Two booms on a vertical take-off drone each carry two lift motors and their speed controllers, and each is closed from two halves that meet on its upright middle plane. Design the half that gives access to the controllers. Measured aft from the aircraft's nose, the boom sits on the front wing with bolts at 103 and 199 mm, and hangs under the rear wing with one at 2,117 mm. The front seat runs from 26 to 265 mm and falls aft by 4°, from 475 mm above the ground; the rear one is level, 480 mm above the ground, and starts at 2,035 mm. A power plug, 46 mm across the boom and 20 mm along it, passes through the rear seat at 2,093 mm, and two M3 screws hold it at 2,076 mm, 14 mm to each side of the middle plane. The motors, 138 mm across, hang below the boom at 518 and 1,965 mm, and each pulls up with 400 N at most. Keys must reach the front bolts and two screws over each motor, 18.5 mm before and behind its axis, from above. The controllers, near 660 and 1,805 mm, sit on covers 41 × 145 mm in the flank. The boom stands in the airstream and the rain, and mass counts; 120 such halves are needed a year.

A closed tube is the lightest beam for this load. At its shallowest, between the motors, it bends with about 94 N m, which gives roughly 35 MPa in a 0.6 mm wall, so thickness is a matter of local stiffness. I use fibre-reinforced laminate, listed as SMC. It is too thin to press, so plies are laid up in a female mould and cured under vacuum.

Plies are added only where needed. The wall is 1.2 mm at both wing seats, round the controller openings, and on the flat flanks for 150 mm before and behind the front motor, where the boom is deepest.

The boom is 58 mm wide, and a blister of 70 mm radius over each motor spreads the load of the wider motor into the shell. The shell parts on the middle plane, and the faces along the mould's pull have draft. The two openings leave 0.5 mm round each cover. The 13 mm key holes in the back lie on the parting line, half in each shell. Left open, these six holes and the 0.5 mm gaps round the covers would let rain in to the controllers' leads and plugs. So once the bolts and screws are tight, each hole is shut with a 13 mm rubber blanking plug. The rounded back falls away by about 1 mm under the plug's 16 mm lip, so the lip is bedded in silicone sealant. The same sealant fills the gaps; it is a neutral-cure grade, which doesn't attack the aluminium covers. It is cut out to free a controller, and laid afresh afterwards. Plugs and sealant add about 7 g to each boom.

The part in CadQuery (millimetres):

```python
"""Boom left shell. x runs to the left from the boom's middle plane, y aft from the aircraft's nose, z up from the ground."""

from math import cos, hypot, radians, sin
import cadquery as cq

BOOM_WALL = 0.6
SEAT_WALL = 1.2
BOND = 0.1  # glue line
SEAM = 0.5  # gap round each controller cover, filled with silicone sealant
FIT = 0.05  # gap round the power plug
DRAFT = 0.012  # slope of the faces that lie along a mould's pull
FRONT_PITCH = 0.07
BOOM = [(4, 5, 458, 470), (10, 14, 450, 476), (28, 22, 442, 483), (60, 26, 436, 489), (103, 28, 432, 494), (199, 29, 424, 502), (265, 29, 413, 506),
        (360, 29, 392, 510), (450, 29, 368, 513), (520, 29, 359, 515), (596, 29, 372, 517), (715, 29, 407, 520), (800, 29, 423, 522), (980, 29, 439, 524),
        (1170, 29, 446, 524), (1380, 29, 442, 521), (1610, 29, 429, 514), (1780, 29, 412, 506), (1900, 29, 400, 500), (1965, 29, 397, 497),
        (2065, 29, 405, 493), (2115, 28, 421, 491), (2140, 21, 434, 489), (2150, 9, 446, 486)]
MOTORS = {"front": (518, 335), "rear": (1965, 380)}  # station, and the level of the motor's foot
DOME_R, DOME_H = 70, 88


def along(rows, s):
    """The row at station s, on fair curves that pass through the given rows and never overshoot them."""
    keys = [r[0] for r in rows]
    k = max([0] + [i for i, key in enumerate(keys[:-1]) if key <= s])
    step = keys[k + 1] - keys[k]
    t, out = (s - keys[k]) / step, []
    for c in range(1, len(rows[0])):
        rate = lambda i: (rows[i + 1][c] - rows[i][c]) / (keys[i + 1] - keys[i])

        def slope(i):
            if i in (0, len(rows) - 1):
                return rate(min(i, len(rows) - 2))
            p, q, a, b = rate(i - 1), rate(i), keys[i] - keys[i - 1], keys[i + 1] - keys[i]
            return 3 * (a + b) / ((a + 2 * b) / p + (2 * a + b) / q) if p * q > 0 else 0

        out.append((1 + 2 * t) * (1 - t) ** 2 * rows[k][c] + t * (1 - t) ** 2 * step * slope(k)
                   + t * t * (3 - 2 * t) * rows[k + 1][c] + t * t * (t - 1) * step * slope(k + 1))
    return out


def steps(a, b, count):
    return [a + (b - a) * k / count for k in range(count + 1)]


def crowded(a, b, count, first=0.0, last=0.0):
    """Stations from a to b that crowd toward the first and the last end, where the shape turns fastest."""
    return [a + (b - a) * (t - first * t * (1 - t) ** 2 + last * t * t * (1 - t)) for t in steps(0, 1, count)]


def curve(points):
    return cq.Edge.makeSpline(points, parameters=list(range(len(points))))


def loop(*runs):
    """A closed wire: each run is a spline through its points, and straight lines join the runs."""
    edges = []
    for run, after in zip(runs, runs[1:] + runs[:1]):
        edges += [curve(run), cq.Edge.makeLine(run[-1], after[0])]
    return cq.Wire.assembleEdges(edges)


def slab(x0, x1, y0, y1, z0, z1):
    return cq.Solid.makeBox(x1 - x0, y1 - y0, z1 - z0, cq.Vector(x0, y0, z0))


def rod(d, a, b):
    a, b = cq.Vector(a), cq.Vector(b)
    return cq.Solid.makeCylinder(d / 2, (b - a).Length, a, b - a)


def boom_lines(y, inset=0.0):
    lines = lambda y: along(BOOM, y)
    return [v + way * inset * hypot(1, b - a) for v, a, b, way in zip(lines(y), lines(y - 0.5), lines(y + 0.5), (-1, 1, -1))]


def boom_arc(y, inset, side, first, last):
    """Points on the rounded back (1) or belly (-1) of the boom's section, between two angles from its +x flank."""
    half, bottom, top = boom_lines(y, inset)
    _, low, high = boom_lines(y)
    r = min(0.38 * (high - low), 24) - inset
    return [cq.Vector(half * cos(a), y, (top if side > 0 else bottom) + side * r * (sin(a) - 1)) for a in steps(radians(first), radians(last), 6)]


def boom_loft(stations, inset):
    return cq.Solid.makeLoft([loop(boom_arc(y, inset, -1, 100, 0), boom_arc(y, inset, 1, 0, 100)) for y in stations])


def dome(y, z, inset, below=0.0):
    """The blister over a lift motor."""
    r, h = DOME_R - inset, DOME_H - inset
    blister = (
        cq.Workplane(cq.Plane(origin=(0, y, z), xDir=(-1, 0, 0), normal=(0, 1, 0)))
        .moveTo(r, 0)
        .ellipseArc(r, h, 0, 90)
        .lineTo(0, -below)
        .lineTo(r, -below)
        .close()
        .revolve(360, (0, 0), (0, 1))
    )
    return blister


BOOM_STATIONS, BOOM_ROOM = crowded(BOOM[0][0], BOOM[-1][0], 72, 0.9, 0.95), crowded(40, BOOM[-1][0] - 4, 72, 0.8, 0.9)


def drafted(corners, grow, x0, x1):
    """A prism along x through corners (y, z), each of which moves by grow for the mould's draft."""
    return cq.Solid.makeLoft(
        [cq.Wire.makePolygon([cq.Vector(x, y + DRAFT * x * gy, z + DRAFT * x * gz) for (y, z), (gy, gz) in zip(corners, grow)], close=True)
         for x in (x0, x1)], True)


M3_CLEAR = 3.4
M6_CLEAR = 6.6
KEY_HOLE = 13  # lets a socket screw and its key through a skin; a rubber plug shuts it
POWER_PLUG = (46, 20)
SEAT_Y, SEAT_Z, SEAT_END, BOOM_NOSE = 10, 476, 265, 26  # the front seat has the wing's incidence
TAIL_SEAT_Y, TAIL_SEAT_Z = 2035, 480
BOOM_BOLTS, TAIL_BOLT_Y = (103, 199), 2117
BOOM_PLUG_Y = 2093
BOOM_PLUG_SCREWS = [(-14, 17), (14, 17)]
BOOM_PLUG_HOLES = [(x, BOOM_PLUG_Y - y) for x, y in BOOM_PLUG_SCREWS]
FLANK_REACH = 150  # the flat flanks are built up so far ahead of the front motor and behind it
FRONT_SEAT = cq.Plane(origin=(0, SEAT_Y, SEAT_Z), xDir=(1, 0, 0), normal=(0, FRONT_PITCH, 1))
RETAIN_Y = 18.5
ESC_COVER = (41, 145, 1.5)
ESC_DOUBLER = (56, 190)  # height and length of the built-up wall round each opening
ESC_PLACES = [cq.Location(cq.Plane(origin=(BOOM[6][1] - SEAT_WALL - BOND + ESC_COVER[2], y, z), xDir=(0, 0, 1), normal=(-1, 0, 0)))
              * cq.Location(cq.Vector(0, 0, 0), cq.Vector(0, 0, 1), slope)
              for y, z, slope in ((660, 460, 0), (1805, 457, 4.3))]
PORT_SIDE = slab(0, 400, -50, 2950, -50, 1050)


def seat_z(y):
    return SEAT_Z - FRONT_PITCH * (y - SEAT_Y)


def boom_seats(inset):
    """The steps by which a boom lies on the front wing's saddle and under the rear wing's."""
    nose, end, tail = BOOM_NOSE + 14 * inset, SEAT_END + inset, TAIL_SEAT_Y - inset
    return [drafted([(-20, 380), (end, 380), (end, seat_z(end) + inset), (nose, seat_z(nose) + inset), (nose, 520), (-20, 520)],
                    [(0, 0), (1, 0), (1, 1), (1, 1), (1, 0), (0, 0)], -20, 50),
            drafted([(tail, TAIL_SEAT_Z - inset), (2200, TAIL_SEAT_Z - inset), (2200, 530), (tail, 530)], [(-1, -1), (0, -1), (0, 0), (-1, 0)], -20, 50)]


def boom_end(inset):
    """The block that cuts the boom's tail off flat."""
    tail = BOOM[-1][0]
    return drafted([(tail - inset, 400), (tail + 9, 400), (tail + 9, 520), (tail - inset, 520)], [(-1, 0), (0, 0), (0, 0), (-1, 0)], -20, 50)


def controller_opening(place):
    rim = lambda z: [v + 2 * (SEAM - DRAFT * z) for v in ESC_COVER[:2]]
    opening = cq.Workplane(origin=(0, 0, -6)).rect(*rim(-6)).workplane(offset=12).rect(*rim(6)).loft(ruled=True)
    return opening.val().moved(place)


flank, motor = BOOM[6][1], MOTORS["front"][0]

outside = cq.Workplane(obj=boom_loft(BOOM_STATIONS, 0))
for seat in boom_seats(0):
    outside = outside.cut(seat)
outside = outside.cut(boom_end(0.5))
for y, z in MOTORS.values():
    outside = outside.union(dome(y, z, 0))

inside = cq.Workplane(obj=boom_loft(BOOM_ROOM, BOOM_WALL))
for seat in boom_seats(SEAT_WALL):
    inside = inside.cut(seat)
inside = inside.cut(slab(flank - SEAT_WALL, flank, motor - FLANK_REACH, motor + FLANK_REACH, 300, 560))
doubler = cq.Workplane(origin=(0, 0, ESC_COVER[2] - BOND - SEAT_WALL)).box(*ESC_DOUBLER, SEAT_WALL, centered=(True, True, False))
for place in ESC_PLACES:
    inside = inside.cut(doubler.val().moved(place))
inside = inside.cut(boom_end(5))
for y, z in MOTORS.values():
    inside = inside.union(dome(y, z, BOOM_WALL, 2))
    for way in (-1, 1):
        inside = inside.union(rod(KEY_HOLE, (0, y + way * RETAIN_Y, 470), (0, y + way * RETAIN_Y, 530)))
for y in BOOM_BOLTS:
    for d, z0, z1 in ((M6_CLEAR, -2, 6), (KEY_HOLE, 10, 50)):
        inside = inside.union(rod(d, FRONT_SEAT.toWorldCoords((0, y - SEAT_Y, z0)), FRONT_SEAT.toWorldCoords((0, y - SEAT_Y, z1))))
inside = inside.union(rod(M6_CLEAR, (0, TAIL_BOLT_Y, TAIL_SEAT_Z - 8), (0, TAIL_BOLT_Y, TAIL_SEAT_Z + 2)))
inside = inside.union(
    cq.Workplane(origin=(0, BOOM_PLUG_Y, TAIL_SEAT_Z - 8)).slot2D(*(v + 2 * FIT for v in POWER_PLUG)).extrude(10)
)

shell = outside.cut(inside).intersect(PORT_SIDE)
shell = shell.cut(rod(M3_CLEAR, (*BOOM_PLUG_HOLES[1], TAIL_SEAT_Z), (*BOOM_PLUG_HOLES[1], TAIL_SEAT_Z - SEAT_WALL - 1)))
for place in ESC_PLACES:
    shell = shell.cut(controller_opening(place))

result = shell
```
